In a hand jack's pump, the lever socket pivots on top of a link that rocks on a fixed pin. We need that link, 4,000 a year.

Datum: the lower pin's axis. The upper pin is 46 mm above it; both are 8 mm. The lower end works between two lugs, the upper end between the socket's cheeks, each pair 13 mm apart. Pumping pulls the link with up to 10 kN, and it leans about 4° at most.

The link must also end the lever's upstroke. In that position a flat stop face inside the socket stands 5 mm from the upper pin's axis, on the pump side. The face leans 36.6° from the link's centre line, away from the pump as it rises. Measured along itself, it runs from 11.5 to 28.5 mm above the upper pin. A yank on the lever presses it on the link with 3.2 kN.

Pull and stop load both lie in one plane, so the link is a single profile, laser cut from 12 mm S355 plate. That leaves 0.5 mm on each side between lugs and cheeks.

It is 19 mm wide with round ends. Beside the larger hole, 10.8 x 12 = 130 mm² remain, so 10 kN gives 77 MPa. The lower hole is reamed to 8 mm; the upper is drilled to 8.2 mm.

For the upstroke a horn grows from the upper end. Its face is cut at the same 36.6° and 5 mm from the pin, so it lands flat. It reaches 22 mm from the pin and overlaps the stop face by 10.5 mm: 3,200/(10.5 x 12) = 25 MPa. The horn tapers from a broad root to 4 mm at its tip, as its bending does.

The model, in FreeCAD:

```python
"""Link. Its horn lies flat on the stop block at the top of the stroke."""

from math import asin, cos, degrees, radians, sin
import FreeCAD as App
import Part
from FreeCAD import Vector

PUMP_X = -102.5
DROOP = 3.5
SWING = 36
PIVOT = (30, 3.5)
PIN_D = 8
LINK_L, LINK_W, LINK_T, STAY_X = 46, 19, 12, -72  # the link leans 4 degrees at most
LEVER_END = 19
STOP_T = 6
HORN_L, HORN_TIP = 22, 4
RAISED = radians(SWING - DROOP)
RAISED_PIVOT_X = PUMP_X + PIVOT[0] * cos(RAISED) + PIVOT[1] * sin(RAISED)
RAISED_LEAN = degrees(asin((STAY_X - RAISED_PIVOT_X) / LINK_L))

LOOSE_D = PIN_D + 0.2

face = LEVER_END + STOP_T - PIVOT[0]
horn_points = [(face, 0), (LINK_W / 2, 0), (face + HORN_TIP + 2, HORN_L - 2), (face + HORN_TIP, HORN_L), (face, HORN_L)]
horn = Part.Face(Part.makePolygon([Vector(x, y, 0) for x, y in horn_points + horn_points[:1]]))
horn = horn.extrude(Vector(0, 0, LINK_T))
horn.rotate(Vector(0, 0, 0), Vector(0, 0, 1), DROOP - SWING - RAISED_LEAN)
horn.translate(Vector(0, LINK_L, 0))

r = LINK_W / 2
outline = Part.Wire([
    Part.Arc(Vector(-r, 0, 0), Vector(0, -r, 0), Vector(r, 0, 0)).toShape(),
    Part.LineSegment(Vector(r, 0, 0), Vector(r, LINK_L, 0)).toShape(),
    Part.Arc(Vector(r, LINK_L, 0), Vector(0, LINK_L + r, 0), Vector(-r, LINK_L, 0)).toShape(),
    Part.LineSegment(Vector(-r, LINK_L, 0), Vector(-r, 0, 0)).toShape(),
])
link = Part.Face(outline).extrude(Vector(0, 0, LINK_T))
link = link.fuse(horn).removeSplitter()
link = link.cut(Part.makeCylinder(PIN_D / 2, LINK_T + 2, Vector(0, 0, -1)))
link = link.cut(Part.makeCylinder(LOOSE_D / 2, LINK_T + 2, Vector(0, LINK_L, -1)))

result = link
Part.show(result)
```
